- Insulating front of an eight-way, 240 V connector; 10,000 a year.
- Datum: mating face z = 0, z toward the cable; angles counter-clockwise from the cable side, 90° up.
- Inlet: takes a 34.6 mm nose, keys at 90° (3 mm wide), 195°, 230°, 305° and 355° (1.4 mm). Pins of 3.6 mm: one central, seven on a 25.2 mm circle from 64.3°.
- Sockets, from behind: tines 5.2 mm; collars 6.6 mm (centre 8.4), fronts at z = 30; tips at z = 6.5 (centre 4.5). No finger may touch them.
- Contact retainer, from behind: 34.1 mm plate, 2.5 mm thick, seated at z = 46; 3.15 mm slots at 141.4°, 244.3° and 347.1°, open outward from 15.4 mm radius. Its fingers reach in to z = 33.3, behind the collars.
- Coupling ring, from behind: flange bore 36.3 mm, bears at z = 27; three lugs reach in to 19 mm radius, at 30°, 150° and 270° when locked. It turns 60° counter-clockwise to open, with a 72° stop window, from 234° to 306° when locked. Sprung noses of 1.4 mm radius dip 0.5 mm at 9° and 171°, and 60° on.
- Backshell: M36 × 1.5, z = 33 to 46; lock screw tip at 16.7 mm radius, z = 40.
- 200 N sideways at z = 148.5.

Live sockets must be out of reach yet easy for a pin to find. Each silo has a 7.3 mm mouth, then a funnel to a closed 4 mm entry. Behind it a 5.6 mm bore leaves the tines 0.2 mm per side.

PA6-GF30 V0 is moulded in a straight pull; core pins from both halves meet at the entries. The silos are cored round from both ends to a 2 mm web, so no thick block remains.

The ring bears on a 40 mm shoulder, whose three flats let its lugs pass. A 12° dog in the 72° window gives 60° of turn, and four notches take the noses.

The M36 thread is cut afterwards, with seven grooves for the lock screw. Sideways load puts 200 × 115.5 mm = 23 N·m on this spigot, about 18 MPa. The collars' channels thin its wall to about 1 mm in places, so it needs a load test.

The part in CadQuery (millimetres):

```python
"""Connector body."""

import cadquery as cq
from math import radians, tan

DRAFT = 0.6
WALL, PLATE, PLAY = 3, 2.5, 0.15
LOCK_GROOVE = 3.4
NOSE_D, NOSE_L, SILO_CIRCLE, SILO_D, SILO_MOUTH, SILOS = 34.6, 24, 25.2, 9.2, 7.3, 7
NOSE_KEYS = {0: 3, 105: 1.4, 140: 1.4, 215: 1.4, 265: 1.4}  # degrees from the top: width
MOUTH_L, FUNNEL_D, ENTRY_D, SILO_BORE = 2, 5.4, 4, 5.6  # a closed entry guides the pin and keeps a finger 4 from live metal; the bore centres the tines and limits their spread
SHOULDER_D, SHOULDER_END, LEDGE_Z, SHELL_THREAD, SHELL_BORE, SHELL_END = 40, NOSE_L + WALL, 30, 36, 30.6, 46
WEB_Z = 13  # the silos are cored round from both ends
STOP_H = 0.7
POWER_SOCKET, EARTH_SOCKET = (23.5, 5.2, 3.5), (25.5, 7, 5.5)  # reach, crimp barrel, its bore; earth makes first
TAB_W, TABS = 3, (1, 3, 5)  # tabs in these gaps between the silos centre the retainer
RING_TURN = 60
RING_LUGS = 3
RING_LUG_R = 19
DOG_ARC = 12  # a dog of the body stops the ring at both ends of its turn
DETENT_AT, DETENT_R, DETENT_H = 9, 1.4, 0.5  # the noses of the ring's two pawls click into the body, open and locked
SHELL_LOCK_Z, SHELL_LOCK_TIP = 40, 16.7


def lean(length, angle=DRAFT):
    return length * tan(radians(angle))


def spin(points, start=0, end=360):
    """Revolves an outline of (r, z) about z."""
    half = cq.Workplane("XZ").polyline(points).close()
    return half.revolve(end - start, (0, 0, 0), (0, 1, 0)).rotate((0, 0, 0), (0, 0, 1), start)


def around(radius, count, start, z=0):
    """Evenly spaced places on a circle about z, their x pointing outwards."""
    return cq.Workplane("XY", origin=(0, 0, z)).polarArray(radius, start, 360, count)


def peg(places, d, root, tip):
    """Drafted bosses or core pins along z, d across at their root."""
    height = abs(tip - root)
    direction = cq.Vector(0, 0, 1 if tip > root else -1)
    cone = cq.Solid.makeCone(d / 2, d / 2 - lean(height), height, cq.Vector(0, 0, root), direction)
    return places.eachpoint(lambda loc: cone.moved(loc))


def facing_front(z):
    return cq.Plane(origin=(0, 0, z), xDir=(1, 0, 0), normal=(0, 0, -1))


def lock_grooves(count, angle, tip, z, start, end):
    """Grooves across a thread, from its free end; at z their floors lie at the radius of the lock screw's tip."""
    return (
        cq.Workplane(facing_front(start))
        .polarArray(tip - lean(start - z), -angle, 360, count)
        .rect(WALL, LOCK_GROOVE + lean(start - end), centered=(False, True))
        .extrude(start - end, taper=DRAFT)
    )


def entry_end(reach):
    return LEDGE_Z - reach - 2 * PLAY


def silo_way(lip):
    """The mouth, the closed entry behind it, and the socket's bore."""
    mouth, bore = SILO_MOUTH / 2, SILO_BORE / 2
    return spin([(0, 0), (mouth, 0), (mouth - 0.1, MOUTH_L), (FUNNEL_D / 2, MOUTH_L), (ENTRY_D / 2, lip - 0.8), (ENTRY_D / 2, lip), (bore, lip), (bore + lean(LEDGE_Z - lip), LEDGE_Z), (0, LEDGE_Z)])


SOCKET_KINDS = [
    (around(0, 1, 0), EARTH_SOCKET),
    (around(SILO_CIRCLE / 2, SILOS, 90 - 180 / SILOS), POWER_SOCKET),
]

nose, thread, bore, web, silo = NOSE_D / 2, SHELL_THREAD / 2, SHELL_BORE / 2, WEB_Z + 2, SILO_D + 2 * lean(WEB_Z)
shoulder, tip, dog = SHOULDER_D / 2, thread - lean(SHELL_END - SHOULDER_END), 270 + RING_TURN / 2

body = spin([(nose - 1.1, 0), (nose, 0), (nose + lean(NOSE_L), NOSE_L), (shoulder, NOSE_L), (shoulder, SHOULDER_END), (thread, SHOULDER_END), (tip, SHELL_END - 0.5),
             (tip - 0.5, SHELL_END), (bore + lean(SHELL_END - LEDGE_Z), SHELL_END), (bore - lean(LEDGE_Z - web), web), (0, web), (0, WEB_Z), (nose - 1.1 - lean(WEB_Z), WEB_Z)])

# flats let the ring's lugs pass
body = body.cut(
    around(RING_LUG_R - 2 * PLAY, RING_LUGS, 270)
    .box(WALL, SHOULDER_D, 2 * SHELL_END, centered=(False, True, True), combine=False)
)
body = body.union(
    spin([(thread - 1, SHOULDER_END), (shoulder, SHOULDER_END), (shoulder, SHOULDER_END + WALL), (thread - 1, SHOULDER_END + WALL)], start=dog - DOG_ARC / 2, end=dog + DOG_ARC / 2)
)

for angle, width in NOSE_KEYS.items():
    body = body.union(
        cq.Workplane(facing_front(NOSE_L))
        .polarArray(nose + 0.2, -90 - angle, 360, 1)
        .rect(1.4, width + 2 * lean(NOSE_L))
        .extrude(NOSE_L - 0.5, taper=DRAFT)
    )

for places, (reach, barrel, _) in SOCKET_KINDS:
    way = silo_way(entry_end(reach)).val()
    body = (
        body.union(peg(places, silo, WEB_Z, 0))
        .union(peg(places, silo, web, LEDGE_Z))
        .cut(places.eachpoint(lambda loc: way.moved(loc)))
        .cut(peg(places, barrel + 2 * STOP_H + 4 * PLAY, SHELL_END, LEDGE_Z))  # lets the collar pass
    )

for angle in (pawl + turn for pawl in (DETENT_AT, 180 - DETENT_AT) for turn in (0, RING_TURN)):  # notches for the pawls
    notch = around(thread + DETENT_R - DETENT_H, 1, angle)
    body = body.cut(peg(notch, 2 * (DETENT_R + 0.03 + lean(SHELL_END - SHOULDER_END)), SHELL_END, SHOULDER_END))

body = body.cut(lock_grooves(SILOS, 180, SHELL_LOCK_TIP, SHELL_LOCK_Z, SHELL_END, SHELL_LOCK_Z - WALL))

for k in TABS:
    body = body.union(
        around(bore + 0.7, 1, 90 + k * 360 / SILOS, SHELL_END)
        .box(1, TAB_W, PLATE - 2 * PLAY, centered=(True, True, False), combine=False)
    )

result = body
```
